A robot's connector box is a length of steel hollow section, 140 × 180 mm outside with 4 mm walls and 8 mm outer corners. This part closes one end for good and tight against dust and splashes. Measured from the section's centre, four stand-offs at (±54, ±79) run from it to the lid. It also carries a circuit board of 72 × 120 mm, held at six points 62 mm apart across and 55 mm along, and seven sealed push buttons for 16 mm panel holes, whose nuts are 19 mm across flats. Six of the buttons belong in one row: each releases the brake of one of the robot's axes, but only while the seventh, the enabling button, is pressed too. The yearly need is 150.

A permanent, tight end on a steel section calls for a weld all round, so I choose S235 sheet, 3 mm thick and laser-cut. The plate is 136 × 176 mm, 2 mm smaller than the section on every side. It still covers half of the 4 mm wall, and the ledge that remains takes the fillet weld.

The six buttons stand at x = −36 with a pitch of 24 mm. Their nuts measure 22 mm over the corners, so 2 mm stays between neighbours. The board's centre moves to (16, −6), which puts its edge 5 mm from those nuts. The seventh button sits apart at (16, 70), above the board. Button holes are 16.2 mm, the board's holes 3.4 mm for M3 and the stand-offs' holes 4.5 mm for M4. All are cut in the same pass as the outline. The buttons seal their own holes, but the ten screw holes are 0.4 to 0.5 mm wider than their screws, and splashes would creep in there. So each of these screws goes in with neutral silicone of the alkoxy type, not the oxime type, on its thread and round its hole on the inside, under the foot of the stand-off that it holds. This kind of silicone doesn't corrode the board's copper.

The part in FreeCAD (millimetres):

```python
"""Box floor."""

import FreeCAD as App
import Part
from FreeCAD import Vector

CLEAR = {3: 3.4, 4: 4.5, 5: 5.5, 6: 6.6, 8: 9, 10: 11}  # ISO 273 medium


def four(x, y, centre=(0, 0)):
    return [(centre[0] + i * x, centre[1] + j * y) for i, j in ((1, 1), (-1, 1), (-1, -1), (1, -1))]


BOX_X = 140
BOX_Y = 180
BOX_R = 8
BOX_T = 3
BOX_LEDGE = 2
LID_POSTS = four(54, 79)
BOARD_X = 72
BOARD_Y = 120
BOARD_AT = (16, -6)
BOARD_SCREWS = [(i * (BOARD_X / 2 - 5), j * (BOARD_Y / 2 - 5)) for i in (1, -1) for j in (1, 0, -1)]
BUTTONS, BUTTON_HOLE = [(-36, 60 - 24 * k) for k in range(6)] + [(16, 70)], 16.2  # brakes 1 to 6, and the enabling button


def shifted(points, x=0, y=0):
    """Points moved by x and y."""
    return [(u + x, v + y) for u, v in points]


BOX_FLOOR_HOLES = [(LID_POSTS, CLEAR[4]), (shifted(BOARD_SCREWS, *BOARD_AT), CLEAR[3]), (BUTTONS, BUTTON_HOLE)]  # the screws go in with sealant


def drill(part, patterns):
    """Cuts hole patterns into the part."""
    tools = [Part.makeCylinder(d / 2, BOX_T + 2, Vector(x, y, -1)) for points, d in patterns for x, y in points]
    return part.cut(tools)


def box_plate(inset, thickness):
    length = BOX_X - 2 * inset
    width = BOX_Y - 2 * inset
    plate = Part.makeBox(length, width, thickness, Vector(-length / 2, -width / 2, 0))
    corners = [e for e in plate.Edges if e.BoundBox.ZLength > thickness / 2]
    return plate.makeFillet(BOX_R - inset, corners)


thickness = BOX_T
holes = BOX_FLOOR_HOLES

piece = drill(box_plate(BOX_LEDGE, thickness), holes)

result = piece
Part.show(result)
```
